A robot's column turns on a round iron plate, 940 mm across and about 28 mm thick at its rim. A cable harness rises through a 76 mm wide slot that is open at the rim, and this part closes the open end so that the harness cannot swing out. Take the turning axis as the origin and the plate's underside as z = 0: the slot runs inward from the rim along y = -120 to x = -368, and the harness needs its inner part, from about x = -400 inward. M6 threads in the underside lie at (-440, -55) and (-412, -190). Below, a fixed sheet rim reaches z = -12 and a fixed post, 440 to 470 mm from the axis, reaches z = -8; both pass under the part as it turns. It carries no load but knocks. 200 a year.

Only 8 mm is free underneath, so the part has to be thin and its screws low. I use 3 mm S235, laser cut and folded once. With button heads of 3.3 mm it hangs 6.3 mm down and passes the post with 1.7 mm to spare.

The flat part lies across the slot's mouth, from x = -472 to -412, and leaves the inner part open for the harness. It widens to x = -398 at one end to take the second screw. The fold stands up outside the rim to about 50 mm above the underside, so it covers the whole height of the opening. It is 175 mm wide against a slot of 76, which leaves room for a screw on each side. Corners are rounded, since fitters reach past them.

CAD program (build123d, mm):

```python
"""Slot cover. x and y count from the turning axis; z = 0 is the sheet's own underside, 3 mm below the plate's."""

import math
from collections import namedtuple
from build123d import *

CLEAR = {3: 3.2, 4: 4.5, 5: 5.5, 6: 6.6, 8: 9, 10: 11, 12: 13.5, 14: 15.5, 16: 17.5, 20: 22, 24: 26}
SLOT_SCREWS = [(-440, -55), (-412, -190)]
Z = Vector(0, 0, 1)


def up(z):
    return Pos(0, 0, z)


def turn(angle):
    return Rot(0, 0, angle)


Flap = namedtuple("Flap", "at width angle sketch flaps", defaults=((),))  # a bent flange; at: on the edge, x outward


def outline(points, radius=0, holes=(), sharp=()):
    """A flat outline with round corners (but those in sharp) and holes (x, y, diameter)."""
    with BuildSketch() as flat:
        with BuildLine():
            Polyline(*points, close=True)
        make_face()
        if radius:
            fillet([v for v in flat.vertices() if all(math.dist((v.X, v.Y), points[k]) > 0.01 for k in sharp)], radius)
        for x, y, d in holes:
            with Locations((x, y)):
                Circle(d / 2, mode=Mode.SUBTRACT)
    return flat.sketch


def oblong(x0, x1, y0, y1):
    return [(x0, y0), (x1, y0), (x1, y1), (x0, y1)]


def tab(length, width, radius=0, holes=()):
    return outline(oblong(0, length, -width / 2, width / 2), radius, holes, sharp=(0, 3))


def bend_radius(t):
    return t if t < 3 else 1.5 * t


def bend_centre(t, flap):
    return t + bend_radius(t) if flap.angle > 0 else -bend_radius(t)


def flap_frame(t, flap):
    return flap.at * up(bend_centre(t, flap)) * Rot(0, -flap.angle, 0) * up(-bend_centre(t, flap))


def folded(t, sketch, flaps=()):
    """Sheet of thickness t on z = 0, with its flanges bent up (or down, by a negative angle)."""
    with BuildPart() as sheet:
        extrude(sketch, amount=t, dir=Z)
        for f in flaps:
            edge = Face(Wire.make_polygon([(0, y, z) for y, z in oblong(-f.width / 2, f.width / 2, 0, t)]))
            add(f.at * Solid.revolve(edge, abs(f.angle), Axis((0, 0, bend_centre(t, f)), (0, -f.angle, 0))))
            add(flap_frame(t, f) * folded(t, f.sketch, f.flaps))
    return sheet.part


def slot_cover_sheet():
    """Closes the mouth of the cable slot from below, and stands up before it."""
    plan = outline([(-472, -210), (-398, -210), (-398, -175), (-412, -150), (-412, -35), (-472, -35)], 6, [(x, y, CLEAR[6]) for x, y in SLOT_SCREWS], sharp=(0, 5))
    return 3, plan, [Flap(Pos(-472, -122.5) * turn(180), 175, 90, tab(45, 175, 10))]


result = folded(*slot_cover_sheet())
```
